A safety cabinet's blower draws room air through a flat prefilter on the roof. The roof's opening is shorter than the filter, because a dirty duct lies under the filter's rear end. Design the piece that carries the filter's frame and leads all its air to the opening.

- Datum: the filter's centre, on the roof's top face. The roof is 1.5 mm 304, passivated after welding.
- Roof opening: from 84 mm left to 100 right, and from 190 forward to 86 rearward.
- The frame on top has a flat base of 212 x 392 mm, slotted over the middle 184.5 x 365. It is 30 mm high and must stay below the cabinet's top edge, 71 mm above the roof.
- Free room: 113 mm left, 110 right, 201 forward, 205 rearward.
- Flow 0.18 m³/s, under suction. No air may bypass the filter.
- Yearly number: 400.

About a quarter of the filter lies behind the roof's opening, and its air has to travel forward under the filter. I therefore raise the frame on a shallow box, 212 x 392 mm like the frame's base and 40 mm high, with its open side on the roof.

Height is what matters. The last 99 of the window's 370 mm pass 0.18 x 99 / 370 = 0.048 m³/s through a gap 209 wide and 38.5 high: 0.048 / 0.00805 = 6 m/s. Half that gap would double the speed and quadruple the loss. More height is not free either: 40 + 30 = 70 mm already comes within 1 mm of the cabinet's top edge.

The window in the top is 190 x 370 mm. It clears all the frame's slots and leaves an 11 mm border for the frame to stand on.

It is laser cut and bent from 1.5 mm 304, so that it welds to the roof and needs no paint. The corners are welded shut, since suction would draw unfiltered air through them.

The part in OpenSCAD (millimetres):

```openscad
// Intake box. It gathers the air from under the whole prefilter to the roof's opening.
// Drawn upside down: the open side, which lies on the roof, is up here, and z = 0 is the face that carries the frame, 40 above the roof.

$fn = 96;

eps = 0.01;
T = 1.5;
INTAKE = [212, 392];
INTAKE_RISE = 40;

function arc(r, y, from, to) =
    let (n = $fn / 4)
    [for (k = [0:n]) let (a = from + (to - from) * k / n) [r * cos(a), y + r * sin(a)]];

// The section of a bent sheet, from the floor up into a wall; the radius is t inside.
module band(t, height) {
    polygon(concat(
        [[-1, 0]],
        arc(2 * t, 2 * t, -90, 0),
        [[2 * t, height], [t, height]],
        arc(t, 2 * t, 0, -90),
        [[-1, t]]
    ));
}

// A flange bent up from the floor's edge, along y.
module flange(length, t, height) {
    rotate([90, 0, 0])
        linear_extrude(length, center = true)
            band(t, height);
}

// A sheet with four walls folded up, their corners closed for welding.
module pan(length, width, depth, t) {
    half = [length / 2 - t, width / 2 - t];
    back = t;
    bend_top = 2 * back + 1;
    wall_bottom = t + back + 0.5;

    translate([-(half[0] - back), -(half[1] - back), 0])
        cube([2 * (half[0] - back), 2 * (half[1] - back), t]);

    for (quarter = [0:3]) {
        i = quarter % 2;
        j = 1 - i;
        wall = 2 * (half[j] - 0.1);
        rotate([0, 0, 90 * quarter]) {
            translate([half[i] - back, 0, 0])
                flange(2 * (half[j] - back), t, bend_top);
            translate([half[i], -wall / 2, wall_bottom])
                cube([t, wall, depth - wall_bottom]);
        }
    }
}

module rounded_rectangle(length, width, r) {
    offset(r = r)
        square([length - 2 * r, width - 2 * r], center = true);
}

difference() {
    pan(INTAKE[0], INTAKE[1], INTAKE_RISE, T);
    translate([0, 0, -eps])
        linear_extrude(T + 2 * eps)
            rounded_rectangle(INTAKE[0] - 22, INTAKE[1] - 22, 3);
}
```
